Three drill-chuck jaws, 120 degrees apart, need a part that turns them, spreads them on opening and leads a 10 mm shank between them. Datum: its rear face, toward the drill.

- Inside: body nose, 19.97 mm, to 13.8; pusher head, 19.9 mm, reaching 37.2.
- Behind: body flange, 29.6 mm, its face 0.2 behind the datum, with a 0.5 mm fillet at the nose's root. The body turns against the part.
- Outside: shell bore 30.00 to a rim at 17.3, which locates the part. The rim has a notch 4.1 wide and 5.5 deep, driving 5 N m through a bought 4 × 6 mm dowel.
- Hood: bore 36.4 to 21.9, then a 20 degree half-angle cone to 17.6 at 47.7. It must not squeeze the part. Nose at 48.8.
- Jaws: webs 4.97 wide; wings 6.8 wide, undersides parallel to the cone, at radius 7.3 at 47. Jaws enter from the side. Open, their heels reach back to 17.8.

Greased, with chips about. 8,000 yearly.

Jaws slide in this part under load, so I choose 16MnCr5, turned, slotted, case-hardened and then ground.

A 29.97 mm tube centres it in the shell, and a 34.5 mm collar rests on the rim. The front cone is 0.11 mm smaller in diameter than the hood's, so the hood never closes the slots. The slots are 5.00 mm wide, open to the nose, and end in the arc of a 40 mm saw, behind the heels' rearmost place. Ledges in a 7.2 mm channel lie 0.2 mm under the wings and push the jaws outward on the return.

The bore is 20.00 mm to 37.8, then 10.4 mm, with a 2 mm funnel for the shank. Where the bore ends, the ledges thin to about 0.8 mm, which I accept for the light return load.

The dowel is pressed into a 3.99 mm hole opposite one slot. A 2 mm vent lets the air out, and 2 mm of dowel stand out into the notch.

CAD program (OpenSCAD, mm):

```openscad
// Jaw guide.

$fn = 96;

play = 0.03;  // on ground diameters, off the shaft
end_play = 0.2;  // at the body's flange and the jaws' hooks and wings
drill_point = 0.3;  // length of a drill's cone, in diameters
root_r = 0.5;  // at loaded shoulders
root_chamfer = 0.6;  // clears them
closed_l = 92;
cone_angle = 20;
stroke = 14.8;  // opens the jaws to 10.4 with their play taken up
jaw_count = 3;
ring_l = 13.5;
ring_gap = 0.5;
ring_z = 2;  // the body stands out behind the ring
spigot_d = 20;
body_l = 51;
flange_z = 32;
flange_l = 5;
shell_bore = 30;
shell_l = 38.5;
pin_chamfer = 0.4;
pin_hole = 3.99;
pin_r = 11;  // the pin bottoms in a vented hole
pin_back = 3;
vent_d = 2;
stem_l = 25;
floor_l = 4;
lip_l = 2;
tee_l = 2.6;
tip_r = 6.2;
wing_r = 4.5;
web_w = 5;
collar_d = 34.5;
guide_l = 47;
guide_mouth_d = 10.4;
funnel_l = 2;  // leads a shank in between the open jaws
cone_play = 0.08;  // off the cone's diameter, so that the hood can't close the slots
ledge_w = 7.2;
saw_d = 40;  // the slots end in the saw's arc
saw_r = 21;
saw_z = 33.5;
slope = tan(cone_angle);
tail_l = ring_z + ring_l;
shell_z = tail_l + ring_gap;
guide_z = flange_z + flange_l + end_play;
pusher_z = body_l + stroke - stem_l;
floor_z = stem_l + floor_l;
pusher_l = floor_z + tee_l + lip_l;
collar_z = shell_z + shell_l - guide_z;
pin_z = collar_z - pin_back;
pin_floor = pin_r + 2 * drill_point * pin_chamfer;
guide_bore_l = pusher_z + pusher_l + 0.6 - guide_z;

// Diameter of the cone that the jaws' backs run on, at z from the back of the chuck.
function cone_d(z) = 2 * (tip_r + (closed_l - z) * slope);

// Where that cone has the diameter d.
function cone_z(d) = closed_l - (d / 2 - tip_r) / slope;

// Slot for a jaw's web, sawn in from the nose.
module slot() {
    rotate([90, 0, 0])
        linear_extrude(web_w, center = true) {
            translate([saw_r, saw_z])
                circle(d = saw_d, $fn = 192);
            translate([saw_r - saw_d / 2, saw_z])
                square([saw_d, guide_l]);
        }
    // ledges under the jaw's wings
    translate([wing_r - end_play, 0, closed_l - guide_z])
        rotate([0, -cone_angle, 0])
            translate([0, -ledge_w / 2, -closed_l])
                cube([collar_d, ledge_w, closed_l]);
}

module blank() {
    bore = spigot_d / 2;
    shell = (shell_bore - play) / 2;
    mouth = guide_mouth_d / 2;
    rotate_extrude()
        polygon(concat(
            [[bore, root_chamfer], [bore + root_chamfer, 0],
             [shell - root_chamfer, 0], [shell, root_chamfer]],
            [for (a = [180 : -7.5 : 90])
                [shell + root_r + root_r * cos(a), collar_z - root_r + root_r * sin(a)]],
            [[collar_d / 2, collar_z],
             [collar_d / 2, cone_z(collar_d + cone_play) - guide_z],
             [(cone_d(guide_z + guide_l) - cone_play) / 2, guide_l],
             [mouth + funnel_l, guide_l], [mouth, guide_l - funnel_l],
             [mouth, guide_bore_l], [bore, guide_bore_l]]
        ));
}

// The drive pin seats in the drill's cone.
module pin_cutter() {
    translate([0, 0, pin_z])
        rotate([0, -90, 0])
            rotate_extrude()
                polygon([
                    [0, 0], [vent_d / 2, 0],
                    [vent_d / 2, pin_floor - drill_point * (pin_hole - vent_d)],
                    [pin_hole / 2, pin_floor],
                    [pin_hole / 2, collar_d / 2], [0, collar_d / 2]
                ]);
}

difference() {
    blank();
    for (i = [0 : jaw_count - 1])
        rotate([0, 0, i * 360 / jaw_count])
            slot();
    pin_cutter();
}
```
